- One of ten blades that steer exhaust gas onto a turbocharger's turbine wheel; turning them all sets the boost.
- Datum: the blade's own pivot axis, 31 mm from the turbine's axis. The blades are evenly spaced.
- Passage: 7.15 mm high between two flat walls. The blade must not bind when these bow slightly with heat.
- Pivot: a 4.00 mm hole through one wall, 6 mm thick.
- Lever: 2 mm thick, just outside that wall, with a hole 4.1 mm across and 3.1 mm between two flats. It turns the blade, and is welded to the stem's end.
- Travel: the blade's line lies 45° off the inward radius when open and 76° when closed. Closed, neighbours should overlap. Open, it must clear the 44 mm wheel by 1 mm.
- Up to 2.5 bar across the blade, at 830 °C, dry.
- 200,000 a year.

At 200,000 a year, blade and stem are metal injection moulded as one piece in 316 stainless steel. The mould parts along the blade's line, and only the stem and the free end are ground.

Pivots stand 2 × 31 × sin 18° = 19.2 mm apart. The blade is 22.5 mm long, so closed neighbours overlap. Its tail reaches 11.8 mm from the pivot and stays 1.8 mm clear of the wheel when open. The section is symmetrical, 2.8 mm thick at the pivot, with a blunt tail about 0.8 mm thick that the mould can fill.

A height of 6.95 mm leaves 0.2 mm of clearance in all. The stem is 3.92 mm, for 0.08 mm of play in its hole. Gas pushes with at most 22.5 × 6.95 × 0.25 = 39 N, which bends the stem's root with about 23 MPa. Flats 3 mm apart key the lever, but their 0.1 mm of play lets it turn 2.3° either way, so a jig sets its angle while it is welded on.

The part in FreeCAD (millimetres):

```python
"""Vane."""

import FreeCAD as App
import Part
from FreeCAD import Vector

RUN = 0.05
HOT_RUN = 0.08
CARTRIDGE_Z = -14
VANE_RING_T = 6
NOZZLE_GAP = 7.15
VANE_H = 6.95
STEM_D = 4
STEM_FLATS = 3
VANE_NOSE, VANE_TAIL, VANE_T = (-10, 0.8), (11.5, 0.4), 2.8  # closed, each tail overlaps the next nose
PLATE = 2
NOZZLE_Z = CARTRIDGE_Z - VANE_RING_T - NOZZLE_GAP
ARM_Z = CARTRIDGE_Z + RUN  # the lever meets the pivot's wall before the blade's free end meets the other wall
VANE_Z = NOZZLE_Z + (NOZZLE_GAP - VANE_H) / 2
STEM_TOP = ARM_Z - VANE_Z

(nose_x, nose_r), (tail_x, tail_r) = VANE_NOSE, VANE_TAIL
nose_left, nose_right = Vector(nose_x, nose_r, 0), Vector(nose_x, -nose_r, 0)
tail_left, tail_right = Vector(tail_x, tail_r, 0), Vector(tail_x, -tail_r, 0)
outline = Part.Wire([
    Part.Arc(nose_left, Vector(0, VANE_T / 2, 0), tail_left).toShape(),
    Part.Arc(tail_left, Vector(tail_x + 0.8 * tail_r, 0, 0), tail_right).toShape(),
    Part.Arc(tail_right, Vector(0, -VANE_T / 2, 0), nose_right).toShape(),
    Part.Arc(nose_right, Vector(nose_x - 0.85 * nose_r, 0, 0), nose_left).toShape(),
])
vane = Part.Face(outline).extrude(Vector(0, 0, VANE_H))
stem = Part.makeCylinder((STEM_D - HOT_RUN) / 2, STEM_TOP + PLATE - VANE_H, Vector(0, 0, VANE_H))
flats = [
    Part.makeBox(2 * STEM_D, 2, 2 * PLATE, Vector(-STEM_D, y, STEM_TOP))
    for y in (-STEM_FLATS / 2 - 2, STEM_FLATS / 2)
]

result = vane.fuse(stem).cut(flats).removeSplitter()
Part.show(result)
```
